A micro gear motor turns an antenna tracker's head through this pinion, at 4:1 into a brass wheel of 68 teeth, module 0.5, with 21.25 mm between centres. Heights are from the gearbox face. The motor's shaft is 3 mm with a flat at 2.5, and 10 mm long. The wheel's teeth lie from 7.8 to 11.3 mm. A ball bearing of 5 mm bore waits in the housing from 13.8 to 16.8, to keep tooth load off the gearbox. The heads of the motor's screws, 3 mm from the axis at their nearest, rise to 3.1 mm. Torque reaches 0.15 N m when the clutch slips. We need 500 a year.

At 4:1 the pinion has 17 teeth, about the fewest that a 20° hob cuts without undercut. It is 303 stainless, which turns well and outlasts the brass it runs on.

Slipping puts 0.15 / 0.00425 = 35 N on the teeth. A 4.99 mm journal above them runs in the housing's bearing, which takes about 62% of that by its position. Journal, rim and 3 mm bore are turned in one chucking, so the teeth run true to both ends.

The teeth are 4.5 mm wide and overlap the wheel by 0.5 mm at each side. The hub below is 7 mm across, less than the 7.25 mm root, so the hob runs out freely. It starts just above the motor's screw heads and holds an M2 set screw that bears on the shaft's flat.

CAD program (CadQuery, mm):

```python
"""Pinion. z = 0 is the hub's lower end, 3.4 mm above the gearbox face."""

import math
import cadquery as cq

LEAD_IN = 0.3
MODULE = 0.5
PINION_TEETH = 17
BACKLASH = 0.06
PINION_HUB_D = 7
PINION_HUB_L = 3.9
PINION_FACE = 4.5
PINION_JOURNAL_L = 5.3
MOTOR_SHAFT_D = 3
IDLER_ID = 5
SMALL_JOURNAL_D = IDLER_ID - 0.01


def gear(teeth, width):
    """Involute teeth of 20 degrees pressure angle, one of them on +x."""
    pitch = MODULE * teeth / 2
    base, root, tip = pitch * math.cos(math.radians(20)), pitch - 1.25 * MODULE, pitch + MODULE
    involute = lambda r: math.tan(math.acos(min(base / r, 1))) - math.acos(min(base / r, 1))
    half = lambda r: (math.pi * MODULE / 2 - BACKLASH) / (2 * pitch) + involute(pitch) - involute(r)
    point = lambda r, k, side: (r * math.cos(2 * math.pi * k / teeth + side * half(r)), r * math.sin(2 * math.pi * k / teeth + side * half(r)))
    outline = cq.Workplane("XY").moveTo(*point(root, 0, -1))
    for k in range(teeth):
        outline = (
            outline.threePointArc(point(pitch, k, -1), point(tip, k, -1))
            .lineTo(*point(tip, k, 1))
            .threePointArc(point(pitch, k, 1), point(root, k, 1))
        )
        if k < teeth - 1:
            outline = outline.lineTo(*point(root, k + 1, -1))
    return outline.close().extrude(width)


top = PINION_HUB_L + PINION_FACE
journal = (
    cq.Workplane("XY", origin=(0, 0, top))
    .circle(SMALL_JOURNAL_D / 2)
    .extrude(PINION_JOURNAL_L)
    .faces(">Z")
    .edges()
    .chamfer(LEAD_IN)
)
bore = cq.Workplane("XY").circle(MOTOR_SHAFT_D / 2).extrude(top + PINION_JOURNAL_L)
set_screw = cq.Workplane("YZ", origin=(0, 0, PINION_HUB_L / 2)).circle(1).extrude(PINION_HUB_D)  # M2 set screw

result = (
    cq.Workplane("XY")
    .circle(PINION_HUB_D / 2)
    .extrude(PINION_HUB_L)
    .union(gear(PINION_TEETH, PINION_FACE).translate((0, 0, PINION_HUB_L)))
    .union(journal)
    .cut(bore)
    .cut(set_screw)
)
```
